This piece closes the top of a hand pump's cylinder and holds the rod's seal and guide. The user must be able to take it off with wet hands. Heights are from the cylinder's bead, where your rim stops.

- Cylinder: bead 105 mm across; mouth 100.4 mm across at the bead, narrowing 1° per side, ending at 16.55 mm. Its thread stands 1 mm proud: pitch 5 mm, two turns from 4 mm up, 1 mm crest, 30° flanks. The bore is 95.7 mm at the mouth and 94.3 mm from 3 mm down. Seal it with an O-ring 93 × 3 mm.
- Rod: 28 mm, with an O-ring 28 × 3 mm.
- Guide: a sleeve 18 mm long, 33.3 tapering to 32.8 mm, with a snap bead 34 mm across 4 to 8 mm above its flange. The flange is 38 × 3 mm, with its underside at 14 mm.
- Handle: its hub, 33 mm across, lands at 42 mm.

Air at 1 bar lifts the cap with 660 N; the piston knocks the guide upwards with 250 N. The moulds have no unscrewing cores. 50,000 a year.

With no unscrewing core, the thread must strip off the mould. I use polypropylene and a ridge 1 mm deep, which asks for about 2% stretch. The guide's catch groove is only 0.45 mm deep for the same reason. The thread overlaps the cylinder's by 0.85 mm over two turns, so 660 N gives about 1.2 MPa.

The seal lies in a channel whose ceiling is at 19 mm, 2.45 mm above the cylinder's mouth. That squeezes it 18% once the rim is down, however hard the user turns. The channel's inner wall is a lip that reaches 3 mm into the bore. It leaves the mouth too little room to bend inwards and let the thread jump.

A central boss takes the guide from below, with a gland 32.8 mm across and 4 mm high above it for the rod's ring, squeezed 20%. The crown is a cone rising to the hub's landing. Eighteen ribs, 1.3 mm high, give wet hands a hold.

The part in build123d (millimetres):

```python
"""Cap. Its rim stops on the barrel's bead; the seal lies in a channel between its skirt and a lip that backs the barrel's mouth."""

from math import radians, tan
from build123d import *

DRAFT = 0.6
BORE = 94
MOUTH_D, MOUTH_DRAFT = 100.4, 1
CAP_PITCH, CAP_TURNS, THREAD_Z = 5, 2, 4
THREAD_H, THREAD_CREST, THREAD_GAP, FLANK = 1, 1, 0.15, 30
CAP_Z, CAP_D, CAP_H = 356, 107, 42
SKIRT_H, CROWN_D, CROWN_T = 19, 38, 3
CAP_RIBS, CAP_RIB_W, CAP_RIB_H = 18, 3, 1.3
SHOULDER_Z, CHANNEL_W, SEAL_GAP, LIP_H, LIP_T = 19, 3.5, 2.45, 5.5, 1.8  # closed channel of the cap seal
BOSS_Z, BOSS_D, GLAND_D, GLAND_H = 17, 38, 32.8, 4  # seat of rod seal and guide
CATCH_Z, CATCH_L, CATCH = 4, 4, 0.45  # the guide's bead
ROD_D = 28
MOUTH_Z = CAP_Z + SHOULDER_Z - SEAL_GAP
GUIDE_L = CAP_H - CROWN_T - GLAND_H - BOSS_Z


def lean(length):
    """What the draft takes off a side over this length."""
    return length * tan(radians(DRAFT))


def neck_r(z):
    """The radius of the barrel's threaded mouth, so high above the bead."""
    return MOUTH_D / 2 - z * tan(radians(MOUTH_DRAFT))


def thread_ridge(z, proud, way):
    """Starts at height z; its crest stands so proud of the mouth."""
    crest, half, sunk = neck_r(z) + proud, THREAD_CREST / 2, THREAD_H + 0.4
    root, foot = crest + way * sunk, half + sunk * tan(radians(FLANK))
    with BuildPart() as ridge:
        with BuildSketch(Plane.XZ):
            Polygon((crest, way * half), (root, way * foot), (root, -way * foot), (crest + way * 0.1, -way * half), align=None)
        sweep(path=Helix(CAP_PITCH, CAP_PITCH * CAP_TURNS, crest, cone_angle=-MOUTH_DRAFT), is_frenet=True)
    return Pos(0, 0, z) * Rot(0, 0, 90) * ridge.part


def guide_seat():  # outline of the guide in the cap's boss, with the bead that snaps in
    r, top = GLAND_D / 2 + lean(GUIDE_L - CATCH_Z), CATCH_Z + CATCH_L
    return [(r + 0.1, 0), (r, CATCH_Z), (r + CATCH, CATCH_Z + 0.2), (r + CATCH - 0.1, top - 2), (r - lean(CATCH_L), top)]


out, crown, boss, ceiling = CAP_D / 2, CROWN_D / 2, BOSS_D / 2, CAP_H - CROWN_T
lip, step, room, eave = BORE / 2 - 0.1, MOUTH_Z - CAP_Z - 1, THREAD_GAP + THREAD_H, (out - 0.3, SKIRT_H)
with BuildPart() as cap:
    with BuildSketch(Plane.XZ) as section:
        with BuildLine():
            skirt = Polyline(eave, (out, 0), (neck_r(0) + room, 0), (neck_r(step) + room, step), (lip + CHANNEL_W, step + 1),
                             (lip + CHANNEL_W - lean(SEAL_GAP), SHOULDER_Z), (lip, SHOULDER_Z), (lip - 0.1, SHOULDER_Z - LIP_H),
                             (lip - LIP_T, SHOULDER_Z - LIP_H), (lip - LIP_T - 0.2, SHOULDER_Z + 3))
            core = Polyline((crown, CAP_H), (ROD_D / 2 + 0.3, CAP_H), (ROD_D / 2 + 0.3, ceiling), (GLAND_D / 2 - lean(GLAND_H), ceiling),
                            *[(r, BOSS_Z + z) for r, z in guide_seat()[::-1]], (boss, BOSS_Z), (boss + 0.3, ceiling - 0.5))
            SagittaArc(core @ 0, skirt @ 0, 1)
            SagittaArc(core @ 1, skirt @ 1, 0.7)
        make_face()
        fillet(section.vertices().sort_by_distance(eave)[0], 2.5)
        fillet([section.vertices().sort_by_distance(line @ 1)[0] for line in (core, skirt)], 1)
    revolve(axis=Axis.Z)
    with BuildSketch(), PolarLocations(out, CAP_RIBS, 90):
        Rectangle(2 * CAP_RIB_H, CAP_RIB_W)
    extrude(amount=SKIRT_H - 1.5, taper=1.5)
    add(thread_ridge(THREAD_Z - THREAD_CREST - (THREAD_H - THREAD_GAP) * tan(radians(FLANK)), THREAD_GAP, 1))

result = cap.part
```
